- The turning outer part of a small torque motor. It holds eight magnets, closes their flux and drives the load.
- Datum: the front face and the axis. Angles start at the middle of one magnet.
- Outside diameter 38.1 mm, fixed by the customer. Length up to 32 mm.
- Load ring at the front: recess 37.6 mm by 2.8 mm deep, with four M1.6 screws on a 35.4 mm circle at 70, 160, 250 and 340 degrees.
- Magnets: arcs 32.5 mm outside and 28.4 mm inside, 36 degrees wide, with their corners rounded to 0.4 mm, every 45 degrees. They lie from 0.3 to 24.9 mm behind the face.
- The fixed core runs 0.4 mm inside the magnets, so they must sit true to the load ring.
- Flux: 0.88 T over each pole, whose half width is 4.34 mm.
- 0.45 N·m either way, up to 3,700 rpm.
- Damp air, no shed rust. 500 a year.

The sleeve must carry flux and resist rust at an exact diameter, so I use 430 stainless, which is magnetic and needs no plating. It is turned from tube, with every diameter in one chucking, so the magnets' bore runs true to the load's pilot.

The 32.6 mm bore leaves 0.05 mm for epoxy and a wall of 2.75 mm, which carries 0.88 x 4.34 / 2.75 = 1.4 T.

Behind the magnets the bore steps in to 30.6 mm. Eight pockets, 1.5 mm deep, are milled into that land. Each magnet stops on its pocket's floor, and ribs with 0.1 mm of play a side space it and clock it to the screws. The notches along the ribs' flanks clear the magnets' corners.

The M1.6 threads are 3.5 mm deep and leave 0.6 mm of steel to the bore, a little less at its lead-in. They open into a groove round the pilot, 1.1 mm wide. At 29 mm long, the sleeve keeps 4.1 mm of land behind the middle of each magnet.

The model, in FreeCAD:

```python
"""Rotor sleeve."""

import math

import FreeCAD as App
import Part
from FreeCAD import Vector

SLEEVE_D, SLEEVE_L, SLEEVE_BORE = 38.1, 29.0, 32.6
PILOT_D, PILOT_L = 37.6, 2.9  # centres the load's flange
GROOVE_D, GROOVE_AT, GROOVE_W = 36.7, 0.7, 1.1  # the screw holes open into its floor
REAR_BORE = 30.6  # leaves a land behind the magnets, with a pocket for the end of each
POCKET_D, POCKET_L, POCKET_PLAY = 32.8, 1.5, 0.1  # a magnet stops on its pocket's floor, and the ribs on both sides space it and clock it to the screw holes
NOTCH_W, NOTCH_DEPTH, NOTCH_R, NOTCH_PAST = 3.2, 0.4, 1.0, 0.3  # each rib's flanks are cut from the rear, and clear the magnets' corners
LEAD_IN, LEAD_IN_ANGLE = 0.5, 15
EDGE = 0.1
REAR_EDGE, ROOT_R = 0.3, 0.2
SCREWS, SCREW_CIRCLE, SCREW_ANGLE = 4, 35.4, 70
THREAD_D = 1.6
TAP_DRILL = 1.25
THREAD_L = 3.5
DRILL_L = 4.6
POLES = 8
MAGNET_ARC = 36
MAGNET_AT = 0.3
MAGNET_L = 24.6  # overhangs the core evenly at both ends, so that nothing pulls along the axis
STOP_AT = MAGNET_AT + MAGNET_L
RIB_AT = STOP_AT - POCKET_L
LEAD_IN_RISE = LEAD_IN * math.tan(math.radians(LEAD_IN_ANGLE))

ORIGIN, AXIS = Vector(0, 0, 0), Vector(0, 0, 1)


def polar(degrees, radius):
    return radius * math.cos(math.radians(degrees)), radius * math.sin(math.radians(degrees))


outer, pilot, groove, bore, rear = (d / 2 for d in (SLEEVE_D, PILOT_D, GROOVE_D, SLEEVE_BORE, REAR_BORE))
wall = Part.makePolygon([Vector(x, 0, z) for x, z in (
    (bore - ROOT_R, -RIB_AT), (rear + REAR_EDGE, -RIB_AT), (rear, -RIB_AT - REAR_EDGE),
    (rear, REAR_EDGE - SLEEVE_L), (rear + REAR_EDGE, -SLEEVE_L), (outer - REAR_EDGE, -SLEEVE_L), (outer, REAR_EDGE - SLEEVE_L),
    (outer, -PILOT_L), (pilot, -PILOT_L),
    (pilot, -GROOVE_AT - GROOVE_W), (groove, -GROOVE_AT - GROOVE_W), (groove, -GROOVE_AT), (pilot, -GROOVE_AT),
    (pilot, -EDGE), (pilot - EDGE, 0),
    (bore + LEAD_IN_RISE, 0), (bore, -LEAD_IN), (bore, ROOT_R - RIB_AT),
)])
x, z = polar(-45, ROOT_R)
root = Part.Arc(
    Vector(bore, 0, ROOT_R - RIB_AT),
    Vector(bore - ROOT_R + x, 0, ROOT_R - RIB_AT + z),
    Vector(bore - ROOT_R, 0, -RIB_AT),
).toShape()
sleeve = Part.Face(Part.Wire(wall.Edges + [root])).revolve(ORIGIN, AXIS, 360)
sleeve.rotate(ORIGIN, AXIS, MAGNET_ARC / 4)  # puts the seam in a notch

for i in range(SCREWS):
    at = Vector(*polar(SCREW_ANGLE + i * 360 / SCREWS, SCREW_CIRCLE / 2), 0)
    sleeve = sleeve.cut(Part.makeCylinder(THREAD_D / 2, THREAD_L, at, -AXIS))
    sleeve = sleeve.cut(Part.makeCylinder(TAP_DRILL / 2, DRILL_L, at, -AXIS))

# A notch along each flank of each magnet
cuts = []
for side in (1, -1):
    notch = Part.makeBox(NOTCH_W, NOTCH_W, SLEEVE_L, Vector(
        bore + NOTCH_DEPTH - NOTCH_W,
        side * (POCKET_PLAY - NOTCH_W / 2) - NOTCH_W / 2,
        NOTCH_PAST - RIB_AT - SLEEVE_L,
    ))
    notch = notch.makeFillet(NOTCH_R, [e for e in notch.Edges if e.BoundBox.ZLength > SLEEVE_L / 2])
    for i in range(POLES):
        cuts.append(notch.rotated(ORIGIN, AXIS, side * MAGNET_ARC / 2 + i * 360 / POLES))

# The pockets between them
pocket = Part.makeCylinder(POCKET_D / 2, POCKET_L + NOTCH_PAST, Vector(0, 0, -STOP_AT), AXIS, 2 * MAGNET_ARC / 3)
for i in range(POLES):
    cuts.append(pocket.rotated(ORIGIN, AXIS, i * 360 / POLES - MAGNET_ARC / 3))

result = sleeve.cut(cuts).removeSplitter()
Part.show(result)
```
